- Hollow shaft of a direct-drive linear actuator: turns the ball nut while the screw retracts into it. 3,000 rpm, 1,500 a year.
- Datum: front face of the thrust bearings; distances run rearwards.
- Thrust bearings: bore 15, from 0 to 10, inner ring 17.9 outside. A locknut M15 x 0.5, 3.5 long, sits ahead.
- Ball nut: 12 across from 0.5 to 12.5, then an M10 x 1 nose to 17.5.
- Screw: 6 across with an end nut 8.1 over its corners, reaching 54.5. It must not pump air through the ball nut.
- Magnet ring: 15 x 12 x 16, from 18 to 34, bonded on from the rear. The rotor enters a 15.6 stator bore from the front.
- Rear bearing: bore 8, from 57 to 62.
- Brake hub: bore 5 with a flat 2 off axis, from 74 to 79, 0.06 N m. A magnet holder follows to 86, with a set screw; its blind bore of 5 ends at 82.5.
- Thrust: 400 N peak, 940 N in a crash.

Bearings, ball nut and magnet must run true to each other at 3,000 rpm. The sleeve is C45 steel, turned from both ends, and all its seats are then ground in one holding.

Diameters fall towards the rear from a 17.5 mm collar, so magnet and rear bearing slide on from behind and the rotor passes the stator. The collar backs the thrust bearings, and a 14 mm step locates the magnet.

The hollow is 9 mm across, which clears the screw's end nut and leaves 1.5 mm of wall under most of the magnet. Under the magnet's first 1.5 mm the M10 thread for the nut leaves only 1 mm, which carries no thrust. The hollow ends 1 mm beyond the screw's farthest reach. A 1.5 mm cross hole near its end lets the air in and out.

The thinnest section in the thrust path is the thread's run-out groove, 14.2 mm outside and 12 mm inside. In a crash it sees 940 N / 45 mm² = 21 MPa, which is little for this steel.

One flat on the tail drives the brake hub and seats the set screw.

The part in CadQuery (millimetres):

```python
"""Rotor sleeve. z = 0 is its front end, 3.5 ahead of the thrust bearings' front face, and z points forward.

Names in _X are places along the actuator, also counted forward; the thrust bearings' front face is at -20.
"""

import math
import cadquery as cq

BREAK = 0.3
LEAD_IN = 0.4
DRILL_POINT = 140
SLIP = 0.03
PRESS = 0.01
CARRIAGE_X = -46
THRUST_BEARING, TAIL_BEARING = (15, 24, 5, 17.9), (8, 16, 5, 10.6)
BEARING_X, TAIL_BEARING_X = -20, -77
SHOULDER_X = BEARING_X - 2 * THRUST_BEARING[2]
LOCKNUT_L = 3.5
STATOR_L = 16
STATOR_X = CARRIAGE_X + STATOR_L / 2  # front end of the stator and of the magnet ring
MAGNET_BORE = 12
NUT_D = 12
NUT_L = 12
NUT_X = -20.5
NUT_NOSE_D = 10
NUT_NOSE_PITCH = 1
SLEEVE_X = BEARING_X + LOCKNUT_L
HUB_X, TAIL_X, TAIL_D, TAIL_FLAT = -94, -102.2, 5, 2
SLEEVE_STEPS = [(THRUST_BEARING[0] + PRESS / 2, SHOULDER_X), (17.5, -34), (14, STATOR_X), (MAGNET_BORE, STATOR_X - STATOR_L), (11.6, -76.5),
                (10, TAIL_BEARING_X), (TAIL_BEARING[0] + PRESS / 2, TAIL_BEARING_X - TAIL_BEARING[2]), (6, HUB_X), (TAIL_D - SLIP, TAIL_X)]
RUNOUT_D, RUNOUT_W, RUNOUT_AT = 14.2, 1, 3.6
HOLLOW_D, HOLLOW_X, NOSE_TAPPED = NUT_NOSE_D - NUT_NOSE_PITCH, -75.5, 7
VENT_D, VENT_X = 1.5, -73  # the hollow breathes here, not through the ball nut


def turned(points):
    """A half section of (diameter, z) points, ready to be revolved about z."""
    return cq.Workplane("XZ").polyline([(d / 2, z) for d, z in points]).close()


def point_length(d):
    return d / 2 / math.tan(math.radians(DRILL_POINT / 2))


def sleeve_outside():
    """The sleeve's steps as (diameter, z), with a bevel at the front end and at each step down."""
    major, seat = THRUST_BEARING[0], SLEEVE_STEPS[0][0]
    points = [(major - 2 * LEAD_IN, 0), (major, -LEAD_IN), (major, -RUNOUT_AT), (RUNOUT_D, -RUNOUT_AT), (RUNOUT_D, -RUNOUT_AT - RUNOUT_W), (seat, -RUNOUT_AT - RUNOUT_W)]
    for (d, x), (following, _) in zip(SLEEVE_STEPS, SLEEVE_STEPS[1:] + [(0, 0)]):
        z, edge = x - SLEEVE_X, min(BREAK, (d - following) / 2)
        points += [(d, z)] if edge < 0 else [(d, z + edge), (d - 2 * edge, z)]
        if not math.isclose(points[-1][0], following):
            points.append((following, z))
    return points


floor, hollow = NUT_X - NUT_L - SLEEVE_X, HOLLOW_X - SLEEVE_X
inside = [(0, hollow - point_length(HOLLOW_D)), (HOLLOW_D, hollow), (HOLLOW_D, floor - NOSE_TAPPED), (NUT_NOSE_D, floor - NOSE_TAPPED),
          (NUT_NOSE_D, floor), (NUT_D, floor), (NUT_D, -BREAK), (NUT_D + 2 * BREAK, 0)]
sleeve = turned(sleeve_outside() + inside).revolve(360, (0, 0, 0), (0, 1, 0))

# The flat drives the brake's hub and seats the set screw.
flat = (
    cq.Workplane("XY", origin=(0, TAIL_FLAT, TAIL_X - SLEEVE_X))
    .box(TAIL_D, TAIL_D, HUB_X - TAIL_X, centered=(True, False, False))
)
vent = (
    cq.Workplane("XZ", origin=(0, 0, VENT_X - SLEEVE_X))
    .circle(VENT_D / 2)
    .extrude(NUT_D, both=True)
)

result = sleeve.cut(flat).cut(vent)
```
